- Purpose: one layer of the 38 mm long core that carries a servo rotor's magnets and passes their torque to the shaft.
- Annual need: 1,520,000.
- Measured from the shaft axis:
  - steel shaft, seat 28.00 mm, with a keyway along +y, 4 mm wide, its floor 12.8 mm from the axis;
  - ten magnets, inside radius 18.2 mm, each covering 32°, the first centred on +x; they are glued on and need spacing while the glue sets.
- Peak torque 7.17 N m, reversing; 3000 rpm.
- The sheets are bonded to the shaft and must form a pack before that.
- The magnets' flux returns through this core.

The core must conduct flux, locate ten magnets and drive the shaft. Stamped electrical steel does all three in one outline, at no cost per feature once the die exists.

The outside is 36.4 mm, to match the magnets. Between them lie gaps of 4°, or 1.27 mm at that radius. Ten ribs, 1.1 mm wide and 0.6 high, fill these gaps and space the magnets without a gluing jig.

The bore is 28.1 mm, which leaves 0.05 mm all round for adhesive. A tab 3.9 mm wide reaches in to 13 mm from the axis and enters the keyway, so no loose key is needed. If the bond fails, peak torque puts 7170 / 13.5 = 531 N on the tabs; over 38 × 0.86 mm of flank that is 16 MPa.

Four half-sheared pegs, 1.5 mm across, lock the sheets together. They sit at 16.1 mm radius, near the middle of the 4.15 mm wide ring.

CAD program (FreeCAD, mm):

```python
"""Rotor lamination."""

import math
import FreeCAD as App
import Part
from FreeCAD import Vector

CORE_SEAT_D = 28
TAB_W, TAB_FLOOR = 4, 12.8  # keyway for the rotor laminations
SHEET_T = 0.5
LOCK_D = 1.5
LOCK_FIT = 0.02
LOCK_H = 0.25
ROTOR_LOCKS = (16.1, 4)
POLES = 10
CORE_D = 36.4
BOND = 0.05
MAGNET_RIB = (1.2, 1.1)  # spaces the magnets
ORIGIN = Vector(0, 0, 0)
BACK = Vector(0, 0, 1)


def polar(r, angle):
    return r * math.cos(math.radians(angle)), r * math.sin(math.radians(angle))


def posts(places, d, length):
    """Round posts or holes, d across."""
    return [Part.makeCylinder(d / 2, length, p, BACK) for p in places]


def at_z(points, z):
    return [Vector(x, y, z) for x, y in points]


def lock_places(r, count):
    return [polar(r, k * 360 / count) for k in range(count)]


def interlocks(sheet, r, count):
    """Half-sheared: a pit in front, a peg behind."""
    pegs = posts(at_z(lock_places(r, count), SHEET_T), LOCK_D + LOCK_FIT, LOCK_H)
    pits = posts(at_z(lock_places(r, count), 0), LOCK_D, LOCK_H)
    return sheet.fuse(pegs).cut(pits)


ring = Part.makeCylinder(CORE_D / 2, SHEET_T).cut(
    Part.makeCylinder(CORE_SEAT_D / 2 + BOND, SHEET_T)
)
ring = ring.rotated(ORIGIN, BACK, 90)  # puts the seams under the key and a rib

rib_l, rib_w = MAGNET_RIB
rib = Part.makeBox(rib_l, rib_w, SHEET_T, Vector(CORE_D / 2 - rib_l / 2, -rib_w / 2, 0))
ribs = [rib.rotated(ORIGIN, BACK, (k + 0.5) * 360 / POLES) for k in range(POLES)]

key_w = TAB_W - 2 * BOND
key = Part.makeBox(key_w, 3, SHEET_T, Vector(-key_w / 2, TAB_FLOOR + 0.2, 0))  # the key

lamination = ring.fuse(ribs + [key]).removeSplitter()
lamination = interlocks(lamination, *ROTOR_LOCKS).removeSplitter()

result = lamination
Part.show(result)
```
